The operator of a small printing conveyor rests a hand on this cover beside the belt. Datum: the drive pulley's axis and the belt's middle; the idler's axis is 750 mm along. The belt reaches 30 mm from the middle, the idler's flanges, 60 mm in diameter, reach 32 mm, and a side plate stands at 115.5 mm. A flat bar supports the cover 29.8 mm above the axes. Its M4 fixing points are at 147 and 591 mm along, 42 and 101 mm out; a guide rail on top is screwed through at 256 and 316 mm, 49 mm out. The bar has two spare M4 threads at 477 and 522 mm, 104 mm out. Fixtures overhang the belt to 42 mm out, their undersides 40.7 mm from the axes on the straight and round both ends. A tensioning screw lies level with the idler's axis, 41 mm out, and needs a key from the end; its head bears on the end of an arm and reaches 31 mm past that axis. Ink and solvent splash here. Sixty a year.

Ink has to wipe off and no edge may catch a sleeve, so this is brushed 304 sheet, 1.2 mm thick, resting on the bar.

Both ends are rolled under through a half turn of 30 mm outside radius. They have to stay inside the path of the fixtures' overhang: each bend is centred over its pulley's axis and reaches 30 mm past it, against 40.7 mm. At least 9.7 mm remains all round both ends. Ends that reached 38 mm past the drive axis and 37 mm past the idler's would still clear the fixtures, but would be a trap for a finger: the upper run moves towards the drive pulley, and under the overhang the gap would close from 9.7 mm on the flat to 2.6 mm at that end. At the idler the fixtures come up from below, and the gap would close from 11.7 mm underneath to 3.6 mm at the end.

The bar and the side plate have to end with the cover. Their designers are asked to shorten both by 8 mm at the drive end and 7 mm at the idler end, so that the bar stops over the axes, where the bends begin. The tensioning screw's head, 31 mm past the idler's axis, would stand 1 mm out of the cover, so the arm's designer is asked to cut the arm under it back by 6 mm; the head then ends 25 mm past the axis, 3 mm short of the sheet.

The inner edge lies 32.5 mm from the belt's middle, 2.5 mm clear of the belt but only 0.5 mm clear of the idler's flange, so the width of 83 mm takes no plus tolerance. The outer edge meets the side plate, to which it can be welded.

All holes for M4 are 4.5 mm and plain. The sheet is too thin to countersink, so the fixings need button heads. Two more holes lie at 477 and 522 mm. A 7 mm hole in the rolled end, level with the axis, lets a key reach the tensioning screw with the cover in place.

The part in CadQuery (millimetres):

```python
"""Front deck. The origin lies 379 mm from the drive axis towards the idler, 117 mm out from the belt's middle
and 31 mm above the axes, level with the top face; y points towards the belt."""

import cadquery as cq

CLEARANCE = {3: 3.4, 4: 4.5, 5: 5.5, 6: 6.6, 8: 9}
BELT_Y = 117
# The ends are rolled about x = DECK_XS, over the pulleys' axes, so that at least 9.7 stays free under the fixtures
DECK_T, DECK_R, DECK_TOP, DECK_XS, DECK_GAP = 1.2, 30, 31, (-379, 371), 65
SIDE_T = 1.5
FRONT_DECK_YS = (SIDE_T, BELT_Y - DECK_GAP / 2)
DECK_SCREW_OFFSETS, SPARE_HOLE_XS, SPARE_HOLE_OFFSET = (42, 101), (98, 143), 104  # offsets are from the middle of the belt
BEAM_XS = (-232, 212)
ARM_Y = 76
KEY_HOLE = 7  # in the front deck's rolled end, for the key of the front jack screw
WING_RAIL_SCREW_X, WING_RAIL_SCREW_Y = 30, 49
HEAD_X = -93


def both(size):
    return (-size, size)


DECK_SCREWS = [(x, y) for x in BEAM_XS for y in DECK_SCREW_OFFSETS]
TAPPED_DECK_HOLES = [(x, SPARE_HOLE_OFFSET) for x in SPARE_HOLE_XS] + [(HEAD_X + x, WING_RAIL_SCREW_Y) for x in both(WING_RAIL_SCREW_X)]


def deck(ys):
    """Sheet with both ends rolled under."""
    # It is too thin to countersink and takes button heads
    left, right = DECK_XS
    inner_r = DECK_R - DECK_T
    holes = [(x, BELT_Y + y) for x, offset in DECK_SCREWS + TAPPED_DECK_HOLES for y in both(offset)]
    sheet = (
        cq.Workplane("XZ", origin=(0, ys[0], 0))
        .moveTo(left, -2 * DECK_R)
        .threePointArc((left - DECK_R, -DECK_R), (left, 0))
        .lineTo(right, 0)
        .threePointArc((right + DECK_R, -DECK_R), (right, -2 * DECK_R))
        .lineTo(right, -2 * DECK_R + DECK_T)
        .threePointArc((right + inner_r, -DECK_R), (right, -DECK_T))
        .lineTo(left, -DECK_T)
        .threePointArc((left - inner_r, -DECK_R), (left, -2 * DECK_R + DECK_T))
        .close()
        .extrude(ys[0] - ys[1])
    )
    drills = (
        cq.Workplane("XY")
        .pushPoints([(x, y) for x, y in holes if ys[0] < y < ys[1]])
        .circle(CLEARANCE[4] / 2)
        .extrude(-DECK_T)
    )
    return sheet.cut(drills)


key_hole = (
    cq.Workplane("YZ", origin=(DECK_XS[1] + DECK_R, ARM_Y, -DECK_TOP))
    .circle(KEY_HOLE / 2)
    .extrude(-DECK_R / 2)
)

result = deck(FRONT_DECK_YS).cut(key_hole)
```
